The input shaft of a robot's base joint takes drive from a toothed pulley to the wave generator of a strain-wave reducer, at up to 2,810 rpm and 19 N m with some 400 N of belt pull, while a cable tube of 42 mm outside diameter passes along its axis untouched. Measured from the reducer's mounting face, positive toward the output, its neighbours are the pulley (52 mm bore, 18 wide, centred at −41), two ball bearings 55 × 72 × 9 starting at −26 and −1, a lip seal for 55 mm from 9 to 16, the wave generator (52 mm bore, from 30 to 58) and a lip seal for 50 mm from 60 to 64. Pulley and wave generator each grip with two set screws at right angles, at −41 and 54.5; grease fills the reducer, and 1,500 shafts are needed a year.

The cable tube makes this a hollow shaft. A 44 mm bore clears the tube by 1 mm all round and leaves a 4 mm wall at the pulley, where 19 N m gives only 1.4 MPa of shear. Strength is no issue; running surfaces are.

The 55 mm seal rubs at π × 0.055 × 2,810/60 = 8.1 m/s, so I use C45, turned from tube, with hardened and ground seal lands. The main land is 54.95 mm, 0.05 under the bearing's bore, so the inner bearing slides over it freely before reaching its 55.01 mm seat. Cones of 20° lead the bearings and the 55 mm seal's lip onto the larger diameters. The 50 mm seal's land ends in a polished cone of 30°, 1.7 mm long: a bare 0.4 mm chamfer at 45° could cut the lip as it is pushed on, and a 2.7 mm cone like the others would leave just 0.8 mm of land under that seal. The steeper cone leaves 1.8 mm, and the lip, which faces the grease, runs between 0.5 and 1.5 mm from the seal's inner face. The cone starts at 47.95 mm, 2 mm under the land, so that its end enters the lip before stretching it. A 57.5 mm collar fills the 16 mm between the bearings and locates both.

Each clamped end has a flat 0.5 mm deep for one of its two set screws. The flats leave 3.5 mm of wall. Blackening protects the rest.

The part in OpenSCAD (millimetres):

```openscad
// J1 shaft.

$fn = 192;

J1_DECK = 206;
J1_BELT = 165;

PRESS = 0.01;
SLIP = 0.02;
FLAT = 0.5;
SEAL_LAND = 0.05;

// Bearing 6811
bearing_d = 55;
bearing_width = 9;

// Pulley
pulley_width = 18;

// Reducer
reducer_width = 51;
wave_width = 20;
reducer_bore = 52;

// Input shaft, in the reducer's frame
WAVE_HUB = 7;
seats = [-26, -1];
belt = J1_BELT - J1_DECK;
hollow = 44;
outlet_bore = 50;
outlet_face = 64;

edge = 0.4;        // chamfer at the ends
lead_rise = 1;     // 20 degree cones, for a bearing or a seal's lip
lead_length = 2.7;
cone_rise = 1;     // 30 degree cone, for the outlet seal's lip

low = belt - pulley_width / 2;
shoulder = belt + pulley_width / 2;
collar = seats[0] + bearing_width;
groove = seats[1] + bearing_width;
wave = reducer_width - 1 - wave_width;
top = reducer_width + WAVE_HUB;
far = outlet_face - 0.5;

end_r = (reducer_bore - SLIP) / 2;
seat_r = (bearing_d + PRESS) / 2;
collar_r = (bearing_d + 2.5) / 2;
land_r = (bearing_d - SEAL_LAND) / 2;
outlet_r = (outlet_bore - SEAL_LAND) / 2;
hollow_r = hollow / 2;

module profile() {
    polygon([
        // pulley seat
        [end_r - edge, low],
        [end_r, low + edge],
        [end_r, shoulder],
        // bearing seats and collar
        [seat_r - lead_rise, shoulder],
        [seat_r, shoulder + lead_length],
        [seat_r, collar],
        [collar_r, collar],
        [collar_r, seats[1]],
        [seat_r, seats[1]],
        [seat_r, groove],
        // a seal land that the bearing passes freely
        [land_r, groove],
        [land_r, wave - lead_length],
        [land_r - lead_rise, wave],
        // wave generator seat
        [end_r, wave],
        [end_r, top],
        // the hollow shaft's far end
        [outlet_r, top],
        [outlet_r, far - cone_rise / tan(30)],
        [outlet_r - cone_rise, far],
        // bore
        [hollow_r + edge, far],
        [hollow_r, far - edge],
        [hollow_r, low + edge],
        [hollow_r + edge, low]
    ]);
}

module flat(d, z0, z1) {
    translate([d / 2 - FLAT, -16, z0])
        cube([FLAT + 0.1, 32, z1 - z0]);
}

difference() {
    rotate_extrude() profile();
    flat(reducer_bore, low - 6, shoulder - 1);
    flat(reducer_bore, reducer_width, top + 6);
}
```
